The lever on a hobby servo's shaft turns its torque into pushrod force: 0.72 N m in a stall, 0.24 N m for long spells, outdoors in damp air. It is pushed on by thumb over a 25-tooth spline, 4.9 mm over the tips, 4.3 mm at the roots and 3.1 mm long, and later secured by an M2.5 screw into the shaft's end.

Taking the shaft's tip as datum, the fixed case lies 3 mm below it, and nothing may stand more than 3.6 mm above it. Pushrods of 0.8 mm wire must hook in at least 8 mm from the axis and may leave on any side. Make 100,000 a year.

Damp rules out plain nylon, which softens as it takes up water. Acetal keeps its strength and moulds accurately enough for a splined socket.

Four arms serve a pushrod on any side. Each has 1 mm holes at 7 and 9.5 mm. At the outer one a stall pulls 0.72 / 0.0095 = 76 N. The arm is 4.9 mm wide and 1.5 mm thick, so at the hub's edge, 5.85 mm from the hole, it bends to 76 x 5.85 / 6.0 = 74 MPa, against about 90 MPa that acetal bears. Blends of 0.8 mm ease the corners between arms.

The 7.3 mm hub reaches 2.7 mm below the shaft's tip and clears the case by 0.3 mm. Its socket is 0.03 mm tight on the spline's tips only, which a thumb can seat. A 0.8 mm web over the shaft's end takes the screw's clamp, through a 2.6 mm hole. The mould parts under the arms.

CAD program (CadQuery, mm):

```python
"""Horn, on the shaft's axis, with z up and away from the case; the shaft's tip, the datum, lies at z = 33.7 (TIP_Z)."""

from math import cos, degrees, radians, sin, tan
import cadquery as cq

DRAFT = 0.5
EDGE_R = 0.2
SPLINE_TEETH, SPLINE_D, SPLINE_ROOT_D, SPLINE_LAND = 25, 4.9, 4.3, 0.1
TIP_Z = 33.7
HORN_SPAN, ARM_W, ARM_T, ARM_Z, ARM_BLEND_R = 23.8, 4.9, 1.5, 33.4, 0.8
HUB_D, HUB_Z, HUB_TOP_Z, RECESS_D, WEB_T, HORN_HOLE_D = 7.3, 31, 35.2, 5.8, 0.8, 2.6
LINK_HOLE_D, LINK_RADII = 1, (7, 9.5)
SOCKET_ROOT_D, SOCKET_GRIP = 4.4, 0.03


def polar(r, angle):
    return r * cos(radians(angle)), r * sin(radians(angle))


def serration(tip_d, root_d):
    """The corners of the spline's straight flanks between two diameters, four to a tooth, with a tooth on +x."""
    step = 360 / SPLINE_TEETH
    at_tip, at_root = degrees(SPLINE_LAND / SPLINE_D), step / 2 - degrees(SPLINE_LAND / SPLINE_ROOT_D)
    half = lambda d: at_tip + (at_root - at_tip) * (SPLINE_D - d) / (SPLINE_D - SPLINE_ROOT_D)
    return [polar(d / 2, k * step + side * half(d)) for k in range(SPLINE_TEETH) for d, side in ((root_d, -1), (tip_d, -1), (tip_d, 1), (root_d, 1))]


def drafted(r, height, angle=DRAFT):
    """The radius left at the end of a round wall that narrows by the mould's draft."""
    return r - height * tan(radians(angle))


def turned(points):
    """A solid of revolution about z, from (radius, z) points."""
    return cq.Workplane("XZ").polyline(points).close().revolve(360, (0, 0), (0, 1))


cross = (
    cq.Sketch()
    .slot(HORN_SPAN - ARM_W, ARM_W)
    .slot(HORN_SPAN - ARM_W, ARM_W, angle=90)
    .clean()
    .vertices("(<<X[1] or >>X[1]) and (<<Y[1] or >>Y[1])")
    .fillet(ARM_BLEND_R)
    .reset()
)
arms = (
    cq.Workplane("XY", origin=(0, 0, ARM_Z))
    .placeSketch(cross)
    .extrude(ARM_T, taper=DRAFT)
    .faces(">Z")
    .edges()
    .fillet(EDGE_R)
)

arm_top_z = ARM_Z + ARM_T
collar_r = (HUB_D - 0.3) / 2
hub = turned([
    (0, HUB_Z),
    (drafted(HUB_D / 2, ARM_Z - HUB_Z), HUB_Z),
    (HUB_D / 2, ARM_Z),
    (collar_r, arm_top_z),
    (drafted(collar_r, HUB_TOP_Z - arm_top_z, 30), HUB_TOP_Z),
    (0, HUB_TOP_Z),
]).faces("<Z").edges().fillet(EDGE_R)

web_z = TIP_Z + WEB_T
recess = turned([
    (0, web_z),
    (drafted(RECESS_D / 2, HUB_TOP_Z - web_z, 5), web_z),
    (RECESS_D / 2, HUB_TOP_Z),
    (0, HUB_TOP_Z),
])

# Socket for the 25T x 4.9 mm spline, a push fit on the tips of the teeth
socket = (
    cq.Workplane("XY", origin=(0, 0, HUB_Z))
    .polyline(serration(SPLINE_D - SOCKET_GRIP, SOCKET_ROOT_D))
    .close()
    .extrude(TIP_Z - HUB_Z)
)

horn = arms.union(hub).cut(recess).cut(socket)
horn = horn.faces("<Z").workplane(origin=(0, 0, 0)).cskHole(HORN_HOLE_D, SPLINE_D + 0.2, 90)
for r in LINK_RADII:
    horn = horn.faces(">Z").workplane(origin=(0, 0, 0)).polarArray(r, 0, 360, 4).hole(LINK_HOLE_D)

result = horn
```
